A bench bay 486 mm wide between its square legs must take 19-inch equipment to EIA-310 over 17 units of 44.45 mm. We want a clear opening of 452 mm and two columns of M5 fixings 465 mm apart, at 6.35, 22.225 and 38.1 mm in every unit. Design the upright rail that is welded to the inner face of each front leg. A drawer leaned on while open can pull one screw forwards with 250 N. Two a bench make 50 a year.

An angle folded from 3 mm S235 does the job. One flange, 20 mm deep, is welded along the leg. The other reaches 17 mm into the bay, which leaves 486 - 2 x 17 = 452 mm. Its height is 17 x 44.45 = 755.65 mm.

The 51 holes lie 10.5 mm from the leg and are tapped M5 straight into the sheet, nearly four threads deep. If only 25 mm of height resists the 250 N, the flange sees 250 x 7.5/37.5 = 50 MPa.

I drill and tap after the frame is welded, because weld pull would otherwise upset the 465 mm between the columns. The hole pattern is the same from either end, so one part turned over serves both sides.

The part in build123d (millimetres):

```python
"""Rack rail."""

from functools import cache
from build123d import *

FRONT = (0, -1, 0)
UP = (0, 0, 1)
BOTH = (-1, 1)
CUT = Mode.SUBTRACT
HERE = Location()
BUTTON = "ISO7380"


def facing(point, way):
    return Location(Plane(origin=point, z_dir=way))


class Screws:
    """Like screws: heads at points, facing one way or several, repeated in each frame."""

    def __init__(self, kind, d, length, points, way, frames=(HERE,)):
        self.kind, self.d, self.length = kind, d, length
        ways = way if isinstance(way, list) else [way] * len(points)
        self.spots = [facing(p, w) for p, w in zip(points, ways)]
        self.places = [frame * spot for frame in frames for spot in self.spots]


TUBE = 50
RACK_BAY = 486  # EIA-310 asks 483.4 between the legs; the rest is room for welding and coat
RACK_X = TUBE + RACK_BAY / 2
RACK_UNIT, RACK_UNITS, RACK_HOLES, RACK_COLUMNS, RACK_OPENING = 44.45, 17, (6.35, 22.225, 38.1), 465, 452
RACK_Y, RACK_Z, RACK_T, RACK_DEPTH = 25, 125, 3, 20
RACK_H = RACK_UNIT * RACK_UNITS
SHEET = 1.5
DRAWER = Pos(RACK_X, RACK_Y, RACK_Z + 14 * RACK_UNIT)
RACK_SCREWS = Screws(BUTTON, 5, 10, [(s * RACK_COLUMNS / 2, -SHEET, u * RACK_UNIT + RACK_HOLES[1]) for s in BOTH for u in (0, 1)], FRONT, [DRAWER])


def folded(points, t, r, plane=Plane.XY):
    """Section of sheet t thick that lies to the left of a line with square corners, bent at the inside radius r."""
    corners = [Vector(p) for p in points]
    ways = [(b - a).normalized() for a, b in zip(corners, corners[1:])]
    lefts = [Vector(-w.Y, w.X) * t for w in ways]
    inner = [corners[0] + lefts[0], *(c + a + b for c, a, b in zip(corners[1:], lefts, lefts[1:])), corners[-1] + lefts[-1]]
    face = Face(Wire.make_polygon([*corners, *inner[::-1]]))
    for k, (a, b) in enumerate(zip(ways, ways[1:]), 1):
        for point, radius in zip((corners[k], inner[k]), (r + t, r) if a.cross(b).Z > 0 else (r, r + t)):
            face = face.fillet_2d(radius, [face.vertices().sort_by_distance(point)[0]])
    return plane * face


def sweep_straight(section, way, span, mode=Mode.ADD):
    """Extrudes a section from one end of span to the other."""
    extrude(Pos(Vector(way) * span[0]) * section, amount=span[1] - span[0], dir=way, mode=mode)


@cache
def make_rack_rail():
    with BuildPart() as rail:
        sweep_straight(folded([(0, RACK_DEPTH), (0, 0), ((RACK_BAY - RACK_OPENING) / 2, 0)], RACK_T, RACK_T), UP, (0, RACK_H))
        with BuildSketch(Plane.XZ):
            with Locations(*[((RACK_BAY - RACK_COLUMNS) / 2, u * RACK_UNIT + z) for u in range(RACK_UNITS) for z in RACK_HOLES]):
                Circle(RACK_SCREWS.d / 2)
        extrude(amount=-RACK_T, mode=CUT)
    return rail.part


result = make_rack_rail()
```
